Design the cover of a DN80 gate valve. It closes the body, houses the raised wedge and carries the stem's bearing. Heights are from the body joint.

- Body: flat face with a gasket, 117 × 73 mm outside; M10 threads at ±31.5 × ±63. Sealant covers the 10 mm high heads.
- Wedge, open: 46 × 97 mm at the joint, 50 × 74 at +19, narrowing to 38 × 44 at its top, which must stop at +52.
- Stem: 20 mm. A thrust ring, 30 mm across, rests at +60.
- Gland: seats at +69, held by two M12 screws at ±38 on the long axis. A 36 mm bush skirt centres it, reaching down to +60.5, with a 36 × 2.5 O-ring round its top.
- Loads: 16 bar, 24 in test; stem thrust 13 kN up, 4 kN down. A motor stall, 80 kN up, must not open the shell.
- Water to 80 °C, damp pits. Yearly need: 2,000.

This is a hollow dome that must hold pressure and pass the stem's thrust to the body. Ductile iron, sand-cast on a core, gives the tapering room; joint, neck and holes are then machined and the casting is epoxy-coated.

The room follows the wedge and ends in a roof at +52, which is the open stop. Above it, 8 mm of iron carries the thrust ring.

In a stall each M12 screw pulls 40 kN. The screws stand outside the top of the dome, so ribs run from the neck's ends down to the joint flange and carry that pull. The threads are 21 mm deep and blind, which keeps water out of them.

The neck is bored 36 mm for the skirt, with a rebate 40 mm wide and 3 deep that squeezes the O-ring about 20%. The M10 heads sit 11 mm deep in 20 mm counterbores, which leaves 1 mm of sealant over them.

The part in FreeCAD (millimetres):

```python
"""Bonnet."""

import FreeCAD as App
import Part
from FreeCAD import Vector
from math import acos, atan2, cos, degrees, radians, sin, sqrt, tan

PITCH = {3: 0.5, 4: 0.7, 10: 1.5, 12: 1.75, 20: 1.5}


def polar(r, angle):
    return r * cos(radians(angle)), r * sin(radians(angle))


def corners(x, y):
    return [(x, y), (-x, y), (-x, -y), (x, -y)]


AXIS = 100
NECK_TOP = 277
JOINT, JOINT_T, LUG_R = 108, 10, 13
BONNET_SCREWS = corners(31.5, 63)
ROOM = (25, 29.5, 52, 5)
BONNET_Z = AXIS + JOINT
BONNET_H, BOSS_H, PLUG_D, SCREW_SEAT = NECK_TOP - BONNET_Z, 22, 20, 11
DOME = [(8, 29.5, 33.5, 58, 7), (22, 28, 32.5, 56, 7), (43, 24.5, 29, 47, 7), (53, 22.5, 26.5, 37, 7), (59, 20, 24, 25, 7)]
NECK_R, NECK_END_R, NECK_REACH = 28.5, 14, 36
NECK_SCREWS = (12, 21, [(0, 38), (0, -38)])  # size, depth, places
NECK_SEAT = 9
NECK_BORE = 21
PILOT_D = 36
NECK_REBATE = (40, 3)
STROKE = 85
WEDGE_TOP = 75


def drill(z, places, d, depth):
    """Cylinders that go down from the level z."""
    return [Part.makeCylinder(d / 2, depth, Vector(x, y, z - depth)) for x, y in places]


def tap(z, holes):
    size, depth, places = holes
    tap_drill = round(size - PITCH[size], 1), depth + 2 * PITCH[size]
    return drill(z, places, size, depth) + drill(z, places, *tap_drill)


def middle_of(edge):
    return edge.valueAt((edge.FirstParameter + edge.LastParameter) / 2)


def new_edges(shape, *parts):
    """The edges of a shape that lie on no edge of the parts it was made from."""
    old = Part.Compound([edge for part in parts for edge in part.Edges])
    return [e for e in shape.Edges if old.distToShape(Part.Vertex(middle_of(e)))[0] > 0.001]


def arc_outline(z, arcs):
    """A closed wire of arcs (x, y, radius, start, end), with lines across the gaps."""
    def point(x, y, r, angle):
        dx, dy = polar(r, angle)
        return Vector(x + dx, y + dy, z)

    edges = []
    for i, (x, y, r, start, end) in enumerate(arcs):
        edges.append(Part.makeCircle(r, Vector(x, y, z), Vector(0, 0, 1), start, end))
        tip = point(x, y, r, end)
        following = point(*arcs[(i + 1) % len(arcs)][:4])
        if tip.distanceToPoint(following) > 1e-6:
            edges.append(Part.makeLine(tip, following))
    return Part.Wire(edges)


def drafted(outline, z, height, draft):
    """Extrudes an outline from a level; it narrows on its way by the draft."""
    inset = height * tan(radians(draft))
    return Part.makeLoft([outline(z), outline(z + height, inset)], True, True)


def bosses(z, places, r, height, draft=2):
    """Round bosses with the radius r at their top."""
    foot = r + height * tan(radians(draft))
    return [Part.makeCone(foot, r, height, Vector(x, y, z)) for x, y in places]


def barrel(z, end, middle, half, r, inset=0):
    """A rounded rectangle whose long sides bulge."""
    bulge = middle - end
    side_r = (half**2 + bulge**2) / (2 * bulge)
    side_x = middle - side_r
    # centre of the corner's arc
    y = half - r
    run = sqrt((side_r - r) ** 2 - y**2)
    x = side_x + run
    a = degrees(atan2(y, run))
    side_r, r = side_r - inset, r - inset
    return arc_outline(z, [
        (side_x, 0, side_r, -a, a),
        (x, y, r, a, 90),
        (-x, y, r, 90, 180 - a),
        (-side_x, 0, side_r, 180 - a, 180 + a),
        (-x, -y, r, 180 + a, 270),
        (x, -y, r, 270, 360 - a),
    ])


def barrels(rows, ruled=False):
    return Part.makeLoft([barrel(*row) for row in rows], True, ruled, False, 8)


def joint_outline(z, inset=0):
    """The flange between body and bonnet."""
    x, y = BONNET_SCREWS[0]
    return barrel(z, x + LUG_R - 2, 49.5, y + LUG_R, LUG_R, inset)


def neck_outline(z, inset=0):
    """The two-bolt diamond of neck and gland."""
    lean = 90 - degrees(acos((NECK_R - NECK_END_R) / NECK_REACH))
    r, end_r = NECK_R - inset, NECK_END_R - inset
    return arc_outline(z, [
        (0, 0, r, -lean, lean),
        (0, NECK_REACH, end_r, lean, 180 - lean),
        (0, 0, r, 180 - lean, 180 + lean),
        (0, -NECK_REACH, end_r, 180 + lean, 360 - lean),
    ])


def bonnet_outside():
    dome = barrels(DOME)
    ribs = []  # ribs from the neck's ends down to the flange
    for side in (1, -1):
        rings = [Part.Wire([Part.makeCircle(11, Vector(0, side * y, z))]) for y, z in ((51, 8), (49, 22), (43.5, 34), (36, 46))]
        ribs.append(Part.makeLoft(rings, True, False, False, 8))
    part = dome.fuse(ribs).removeSplitter()
    part = part.makeFillet(4, new_edges(part, dome, *ribs))

    neck = drafted(neck_outline, 34, BONNET_H - 34, 1.2)
    joined = part.fuse(neck).removeSplitter()
    part = joined.makeFillet(3, new_edges(joined, part, neck))

    flange = drafted(joint_outline, 0, JOINT_T, 1.5)
    flange = flange.makeFillet(2, [e for e in flange.Edges if e.CenterOfMass.z > JOINT_T - 0.01])
    joined = part.fuse(flange).removeSplitter()
    part = joined.makeFillet(2, new_edges(joined, part, flange))

    part = part.cut(bosses(BOSS_H, BONNET_SCREWS, PLUG_D / 2 + 2, 40, -2))
    lugs = []
    for lug in bosses(1, BONNET_SCREWS, LUG_R - 0.8, BOSS_H - 1, 1.2):
        lugs.append(lug.makeFillet(1.2, [e for e in lug.Edges if e.CenterOfMass.z > BOSS_H - 0.01]))
    joined = part.fuse(lugs).removeSplitter()
    feet = [e for e in new_edges(joined, part, *lugs) if abs(middle_of(e).z - JOINT_T) < 0.01]
    return joined.makeFillet(1.2, feet)


def bonnet_room():
    roof = AXIS + WEDGE_TOP + STROKE - BONNET_Z  # stops the open wedge
    return barrels([(0, *ROOM), (22, 25, 28, 48, 5), (41, 21.5, 24, 29.5, 3), (roof, 20.5, 22, 23, 3)], ruled=True)


part = bonnet_outside()
part = part.cut(bonnet_room())
part = part.cut(drill(BOSS_H, BONNET_SCREWS, 11, BOSS_H))
part = part.cut(drill(BOSS_H, BONNET_SCREWS, PLUG_D, BOSS_H - SCREW_SEAT))
part = part.cut(drill(BONNET_H, [(0, 0)], NECK_BORE, 30))
part = part.cut(drill(BONNET_H, [(0, 0)], PILOT_D, NECK_SEAT))
part = part.cut(drill(BONNET_H, [(0, 0)], *NECK_REBATE))
part = part.cut(tap(BONNET_H, NECK_SCREWS))

result = part.removeSplitter()
Part.show(result)
```
